This rib stiffens the corner between a column and the shelf it stands on, at the back of a lifting arm. The column is a 140 mm round tube, welded to the flat top of a 20 mm steel shelf with 7 mm legs all round. The arm in front bends the column forward with about 4 kN m, so the seam is pulled upwards on this side. Measured from the column's axis, the shelf's tail runs back to 195 mm; two screw heads, 13 mm across, sit on it 172 mm back and 16 mm to either side of the middle. Above the shelf 250 mm are free. The arm works indoors, and 30 are built a year.

The pull comes up through the column's rear wall, and the rib leads part of it further back into the shelf. A flat triangle in the column's middle plane does that: 10 mm S235, laser-cut and welded to both.

It is 75 mm long and 55 mm high. Its end lies 145 mm from the axis, 20 mm short of the screw heads, which leaves room for the weld and a key. The heel is cut away by 12 mm, so the 7 mm seam round the column passes underneath without a stop. Both tips end in 6 mm flats, as a feather edge would melt.

The model, in CadQuery:

```python
"""Tail rib. x runs back from the column's rear wall, 70 mm behind its axis, and y up from the shelf's top."""

import cadquery as cq

RIB = 10
TAIL_RIB = (75, 55)


def gusset(w, h, toe=6, snipe=8):
    """A corner rib, with its heel cut away for the weld that runs past it."""
    return [(snipe, 0), (w, 0), (w, toe), (toe, h), (0, h), (0, snipe)]


points = gusset(*TAIL_RIB, snipe=12)
thickness = RIB

result = cq.Workplane("XY").polyline(points).close().extrude(thickness)
```
